Job: hold the front ends of four rollers between which a camera gimbal's arch rolls. All positions are from the roll axis, x sideways and y up.

The two inner rollers, under the arch, sit at (±33.1, 104.9). The two outer ones, above it, sit at (±87.8, 130.2), and must be adjustable along their radius by about half a millimetre each way to take up play. Each roller is held by an M3 screw from the front, through a 5 mm sleeve that bears on this part's back.

Two bars hold the part from behind, by M3 screws at (±60, 158.5). A horizontal plate lies above them, with its underside at y 162.5; nothing of this part may stand above that.

The gimbal with a 2 kg camera weighs about 30 N, half of it on this part, and four times as much in a hard landing. It hangs under a drone, so weight counts. 150 a year.

The load lies in the part's own plane, from the two inner rollers up to the two bars, so a thin plate carries it well. I rout it from 2 mm G10, which is light and needs no tool of its own at 150 a year.

The plate spans the outer rollers, about 192 wide, and ends level with the underside of the plate above. Its lower edge is an arc just beneath the inner rollers.

A triangle in the middle and a large window on each side leave struts down to 6.5 broad. In a hard landing an inner roller brings some 31 N, 30 N of it downward. The side windows lie between the rollers and the bars, so the struts bend. If the strip above the windows, 10.5 deep, took it all to a bar 53 out from the window's inner corner, that would be 30 x 53 / (2 x 10.5² / 6) = 43 MPa. G10 bears some 250 MPa, so stiffness and handling set the width, not strength.

The inner roller holes are round, 3.2 across, and fix the arch's centre. The outer ones are slots that run along the radius and allow 0.6 each way, so those rollers can be set against the arch and then tightened.

The part in CadQuery (millimetres):

```python
"""Front carrier."""

import math
import cadquery as cq

SIDES = (-1, 1)
SHEET = 2
M3_CLEAR = 3.2
BOOM_Z = 342
HUB_GAP = 23
HUB_BOTTOM = BOOM_Z - HUB_GAP / 2 - SHEET
BRACKET_FOOT = 21
RAIL_Z = HUB_BOTTOM - BRACKET_FOOT
HANG_Z = RAIL_Z - BRACKET_FOOT
ROLL_Z = 115
YOKE_R = (115, 152)
WINDOW_R = 1.5
ROLLER = (3, 10, 4, 5.2)  # F623, flange 11.5 x 1
ROLLER_PLAY = 0.03
ROLLER_SET = 0.6
ROLLER_AT = [(r, side * a) for r, a in ((YOKE_R[0] - ROLLER[1] / 2 - ROLLER_PLAY, 17.5), (YOKE_R[1] + ROLLER[1] / 2 + ROLLER_PLAY, 34)) for side in SIDES]
CARRIER, CARRIER_TOP_X, CARRIER_ARCH = [(40, 96), (97, 124), (91, 151)], 80, 99
CARRIER_TRIANGLE = [(-34, 115), (34, 115), (0, 146)]
CARRIER_WINDOW = [(7, 152), (47, 115), (62, 114), (81, 124), (76, 152)]
CARRIER_HOLES = [(-50, 108), (50, 108), (0, 151)]
ISOLATOR = (12, 5)
ISOLATOR_FLANGE = 1
TOP_T = 3
ISOLATOR_HALF = ISOLATOR_FLANGE + ISOLATOR[1] + TOP_T / 2
TOP_Z = HANG_Z - ISOLATOR_HALF - TOP_T / 2
BEAM = 8
BEAM_X = 60


def polar(r, angle):
    return r * math.cos(math.radians(angle)), r * math.sin(math.radians(angle))


def crown(r, angle):
    """A point of the gimbal's arch, with its angle counted from the top toward +x."""
    return polar(r, 90 - angle)


def rounded(points, radius):
    return cq.Workplane("XY").polyline(points).close().extrude(SHEET).edges("|Z").fillet(radius)


corners = CARRIER + [(CARRIER_TOP_X, TOP_Z - ROLL_Z)]
corners += [(-x, y) for x, y in corners[::-1]]
carrier = (
    cq.Workplane("XY")
    .polyline(corners)
    .threePointArc((0, CARRIER_ARCH), corners[0])
    .close()
    .extrude(SHEET)
    .edges("|Z")
    .fillet(6)
)

for window in (CARRIER_TRIANGLE, *[[(side * x, y) for x, y in CARRIER_WINDOW] for side in SIDES]):
    carrier = carrier.cut(rounded(window, WINDOW_R))

holes = [crown(*at) for at in ROLLER_AT[:2]] + CARRIER_HOLES
holes += [(side * BEAM_X, TOP_Z - BEAM / 2 - ROLL_Z) for side in SIDES]
carrier = carrier.cut(cq.Workplane("XY").pushPoints(holes).circle(M3_CLEAR / 2).extrude(SHEET))

for r, angle in ROLLER_AT[2:]:
    slot = (
        cq.Workplane("XY")
        .pushPoints([crown(r, angle)])
        .slot2D(2 * ROLLER_SET + M3_CLEAR, M3_CLEAR, 90 - angle)
        .extrude(SHEET)
    )
    carrier = carrier.cut(slot)

result = carrier
```
